A hand-guided desktop arm swings on a steel base. This part joins the fixed turret shell to the base. Heights are from the base's top face, in mm.

- Base: Ø24 H7 bore, 6 deep; three M3 screws come up on Ø32 at 0°, 120° and 240°, ending at +4.
- Shell, Ø40: starts at +5; bored Ø37.3 to +7.5, then Ø34 H7 to +18.3. Four M2.5 set screws at +10.3, at 45°, 135°, 225° and 315°.
- A Ø9 spindle nose turns on the axis, down to −5.7.
- A sensor board hangs on two 4 mm spacers whose tops lie at −4, with M1.6 × 8 screws at (±9.4, −2.9).
- A lead with a 4 × 1.3 plug passes at about (8.3, 1.4), then coils round the spindle out to radius 11, from +4 to +13.
- Loads: 6.8 N m tilting, 5.6 N m twisting.
- Dry room; 100 a year.

The main faces are round and coaxial, so the foot is turned from 6061-T6 bar, drilled in a jig and anodised. A Ø23.97 register centres it in the base, a Ø40 flange 5 mm thick sits on top, and a Ø33.97 spigot rises to +13 inside the shell.

Tilting puts about 6,830 × 36 / (36² + 2 × 12²) = 155 N on the worst M3 screw, with 4 mm of thread engaged. The screw holes reach radius 17.5, outside the spigot, and stop 0.2 mm short of the flange's top, so a Ø37 collar covers their ends.

The twist gives 5,550 / 17 / 4 = 82 N per set screw; each seats in a drilled dimple, which also clocks the shell.

A Ø24.4 room holds the lead's coil. Its floor is 5.3 mm thick, enough to thread the board screws. The nose passes a Ø9.6 hole with 0.3 mm all round. The plug's Ø4.6 hole leaves walls of about 1.3 mm to its neighbours.

CAD program (CadQuery, mm):

```python
"""Turret foot. Heights are from the desk: the base's top face, the brief's zero, lies at z = 26."""

import math
import cadquery as cq

TURRET_R = 20
SEAM, LEAD_IN, FIT = 0.15, 0.3, 0.015  # edge break at a seam, lead-in chamfer, radial play of an H7/g6 spigot
SET_L = 3
SET_SUNK = 0.4
SET_ANGLES = (45, 135, 225, 315)
DIMPLE_D, SET_TIP_R = 2.75, 0.95  # each set screw seats in a drilled dimple, which clocks the shell
WAY_D = 4.6
BOARD_SCREWS = ((9.4, 2.9), (-9.4, 2.9))
BOARD_SCREW_D = 1.6
BUS_AT = (2.3, -1.4)
BASE_TOP = 26
FOOT_THREAD = 4.8
FOOT_SCREW_D = 3
REGISTER_R = 12
REGISTER_L = 4
FOOT_SCREW_R = 16
FOOT_SCREW_ANGLES = (0, 120, 240)
FOOT_TOP = 31
TURRET_SET_Z = 36.3
FOOT_SPIGOT_R, FOOT_SPIGOT_TOP, FOOT_ROOM_R, FOOT_FLOOR, FOOT_WAY, FOOT_CENTRE_D = 17, 39, 12.2, 27.3, (8.3, -BUS_AT[1]), 9.6
COLLAR_R, COLLAR_TOP = 18.5, 33.2  # round the ends of the foot screws' holes
FOOT_BOTTOM = BASE_TOP - REGISTER_L


def polar(r, angle):
    return r * math.cos(math.radians(angle)), r * math.sin(math.radians(angle))


def dimple_depth(r, inside):
    """How deep the drill's full diameter goes for the set screw's tip to seat in its cone."""
    return SET_SUNK + SET_L - (r - inside) - (DIMPLE_D / 2 - SET_TIP_R) / math.tan(math.radians(59))


# Half section as (height, radius)
outside = [
    (FOOT_BOTTOM, REGISTER_R - FIT - LEAD_IN),
    (FOOT_BOTTOM + LEAD_IN, REGISTER_R - FIT),
    (BASE_TOP, REGISTER_R - FIT),
    (BASE_TOP, TURRET_R - SEAM),
    (BASE_TOP + SEAM, TURRET_R),
    (FOOT_TOP - SEAM, TURRET_R),
    (FOOT_TOP, TURRET_R - SEAM),
    (FOOT_TOP, COLLAR_R),
    (COLLAR_TOP, COLLAR_R),
    (COLLAR_TOP, FOOT_SPIGOT_R - FIT),
    (FOOT_SPIGOT_TOP - LEAD_IN, FOOT_SPIGOT_R - FIT),
    (FOOT_SPIGOT_TOP, FOOT_SPIGOT_R - FIT - LEAD_IN),
]
hollow = [
    (FOOT_SPIGOT_TOP, FOOT_ROOM_R + LEAD_IN),
    (FOOT_SPIGOT_TOP - LEAD_IN, FOOT_ROOM_R),
    (FOOT_FLOOR, FOOT_ROOM_R),
    (FOOT_FLOOR, FOOT_CENTRE_D / 2),
    (FOOT_BOTTOM, FOOT_CENTRE_D / 2),
]
foot = cq.Workplane("ZX").polyline(outside + hollow).close().revolve(360, (0, 0), (1, 0))

# Dimples for the set screws, with a 118 degree point
start = FOOT_SPIGOT_R + 1
shoulder = start - dimple_depth(TURRET_R, FOOT_SPIGOT_R) - 1
tip = shoulder - DIMPLE_D / 2 / math.tan(math.radians(59))
dimple = (
    cq.Workplane("XZ", origin=(0, 0, TURRET_SET_Z))
    .polyline([(start, 0), (start, DIMPLE_D / 2), (shoulder, DIMPLE_D / 2), (tip, 0)])
    .close()
    .revolve(360, (0, 0), (1, 0))
)
for angle in SET_ANGLES:
    foot = foot.cut(dimple.rotate((0, 0, 0), (0, 0, 1), angle))

# Foot screws, blind from below
foot = foot.cut(
    cq.Workplane("XY", origin=(0, 0, BASE_TOP))
    .pushPoints([polar(FOOT_SCREW_R, angle) for angle in FOOT_SCREW_ANGLES])
    .circle(FOOT_SCREW_D / 2)
    .extrude(FOOT_THREAD)
)

# Board screws and the cable way, through the floor
floor = cq.Workplane("XY", origin=(0, 0, FOOT_FLOOR))
foot = (
    foot.copyWorkplane(floor)
    .pushPoints([(x, -y) for x, y in BOARD_SCREWS])
    .hole(BOARD_SCREW_D)
    .copyWorkplane(floor)
    .pushPoints([FOOT_WAY])
    .hole(WAY_D)
)

result = foot
```
